Each roller shoe on our traverse runs along a hard-chromed 6 mm shaft, and needs a cover on both ends that wipes the shaft and keeps it oiled. Oil comes from outside through a flush M5 nipple with a 5.5 mm shank. Only the outer ends get a nipple, but one cover should do for all.

Take the roller's axis as datum. The shaft's centre is 14 mm below it, and the aluminium carrier that holds the shaft begins 12.8 mm below. The shoe's end face is 32 mm wide, reaches 17.5 mm above the axis and 10.5 mm below, and has an M4 thread in its middle, 7 mm above the axis. The air is damp. We need 240 a year.

Oil has to be stored and brought to the shaft, so the inner face has a pocket for a 4 mm felt, 12 mm wide and open toward the shaft. The nipple's hole leads into it. The cover is 10 mm thick, which leaves 6 mm in front of the pocket for the 5.5 mm shank.

The outline follows the shoe, but reaches down to 12.2 mm below the axis, 0.6 mm short of the carrier. There a 6.8 mm arc passes over the shaft with 0.4 mm of clearance, so only the felt touches it. One countersunk M4 screw holds the cover, above the pocket.

I choose acetal because it doesn't swell in oil or damp and won't scratch the chrome if it touches. A mould for a few hundred small covers a year wouldn't pay, so they are milled.

The part in build123d (millimetres):

```python
"""Shoe cap."""

from functools import cache
from build123d import *

CLEAR = {3: 3.4, 4: 4.5, 5: 5.5, 6: 6.6, 8: 9, 10: 11}
SINK = 2.24
TRACK_SHAFT_D = 6
SHOE_T = 32
SHOE_HIGH = 17.5
SHOE_ROLLER = (8, 24, 11, 14)
SHOE_CAP_T = 10
SHOE_CAP_LOW = -12.2
CAP_SCREW_Y = 7
NIPPLE_Y = -4
FELT_W = 12
FELT_TOP = 0.5
FELT_T = 4
FELT_R = 3


def holes(places, d, depth=None):
    with Locations(*places):
        Hole(d / 2, depth)


def sunk(places, d):
    """Countersinks for ISO 10642."""
    with Locations(*places):
        CounterSinkHole(CLEAR[d] / 2, SINK * d / 2, counter_sink_angle=90)


def block(w, h, z0, z1, x=0, y=0, r=0, mode=Mode.ADD):
    with BuildSketch(Plane.XY.offset(z0)) as outline:
        with Locations((x, y)):
            RectangleRounded(w, h, r) if r else Rectangle(w, h)
    extrude(outline.sketch, z1 - z0, mode=mode)


@cache
def felt_pocket():
    """Open toward the shaft."""
    with BuildSketch() as s:
        with Locations((0, FELT_TOP)):
            RectangleRounded(FELT_W, FELT_TOP - SHOE_CAP_LOW + 3 * FELT_R, FELT_R, align=(Align.CENTER, Align.MAX))
    return s.sketch


@cache
def make_shoe_cap():
    """The nipple's hole opens onto a felt in the cap's inner face."""
    with BuildPart() as p:
        block(SHOE_T, SHOE_HIGH - SHOE_CAP_LOW, 0, SHOE_CAP_T, y=(SHOE_HIGH + SHOE_CAP_LOW) / 2)
        holes([Pos(0, -SHOE_ROLLER[3])], TRACK_SHAFT_D + 0.8)
        sunk([Pos(0, CAP_SCREW_Y, SHOE_CAP_T)], 4)
        holes([Pos(0, NIPPLE_Y)], 5)
        extrude(felt_pocket(), FELT_T, mode=Mode.SUBTRACT)
    return p.part


result = make_shoe_cap()
```
